Needed: 300 a year of the part that holds a skimmer's lower belt pulley on the end of its vertical rod. It works under coolant and oil. The datum is the pulley's axis, at mid-width.

- The rod is 17 mm across and ends in a shoulder 50 mm above the axis. Its 14 mm spigot is 3 mm long, with a flat 3 mm from the centre, parallel to the pulley's axis, that sets the angle.
- The pulley is 60 mm across and 94 mm wide.
- A bearing bush sits on each side. It needs a 16 mm H7 hole, 3 mm deep, and has a 4.2 mm thick inner flange. Leave 0.5 to 1 mm between flange and pulley.
- The endless belt must slip off sideways past this part, so nothing may reach the belt's inner faces, 30 mm from the axis.
- A knock may push the pulley sideways against one bush with 50 N.

One strip of 3 mm 304, laser cut and bent twice into a U, gives both bearing seats and the rod's seat. The strip is 32 mm wide with ends rounded about the axle, so it stays 14 mm inside the belt and the belt slides off over it.

The cheeks are 110 mm apart outside and 104 inside. Two flanges and the pulley take 102.4, which leaves 0.8 mm a side. A 50 N push on one cheek bends it at the root: 50 x 50 = 2,500 N mm on 32 x 3² / 6 = 48 mm³, or 52 MPa.

The hole for the spigot has the matching flat, with 0.1 mm of room round the curve. The bush holes are reamed in line after the rod is welded on, because bending and welding would shift them.

The model, in OpenSCAD:

```openscad
// Fork. The origin is the datum; in use +x points down, and y runs along the pulley's axis.

$fn = 96;

SEAM_GAP = 0.1;
SPIGOT_D = 14;
SPIGOT_FLAT = 3;
FORK_T = 3;
FORK_W = 32;
FORK_SPAN = 110;
FORK_REACH = 50;
BUSH_D = 16;
eps = 0.01;

// Section of a bent sheet, closed into a ring: its outside runs from corner low to corner high; radius is the inner one.
module folded(low, high, thickness, radius) {
    inset = radius + thickness;
    module core()
        translate([low.x + inset, low.y + inset])
            square([high.x - low.x - 2 * inset, high.y - low.y - 2 * inset]);

    difference() {
        offset(r = inset) core();
        offset(r = radius) core();
    }
}

// The rounded side view cuts the ring open and leaves the two arms.
module side_view() {
    hull() {
        translate([-FORK_REACH - eps, 0]) circle(d = FORK_W);
        circle(d = FORK_W);
    }
}

module spigot_section() {
    r = SPIGOT_D / 2 + SEAM_GAP;
    difference() {
        circle(r);
        translate([-r, SPIGOT_FLAT]) square(2 * r);
    }
}

half = FORK_SPAN / 2;

difference() {
    intersection() {
        linear_extrude(2 * FORK_W, center = true)
            folded([-FORK_REACH, -half], [FORK_W, half], FORK_T, FORK_T);
        rotate([90, 0, 0])
            linear_extrude(2 * FORK_SPAN, center = true)
                side_view();
    }

    rotate([90, 0, 0])
        cylinder(d = BUSH_D, h = 2 * FORK_SPAN, center = true);

    // the flat sets the fork's angle on the rod for welding
    translate([-FORK_REACH - eps, 0, 0])
        rotate([90, 0, 90])
            linear_extrude(FORK_REACH + eps)
                spigot_section();
}
```
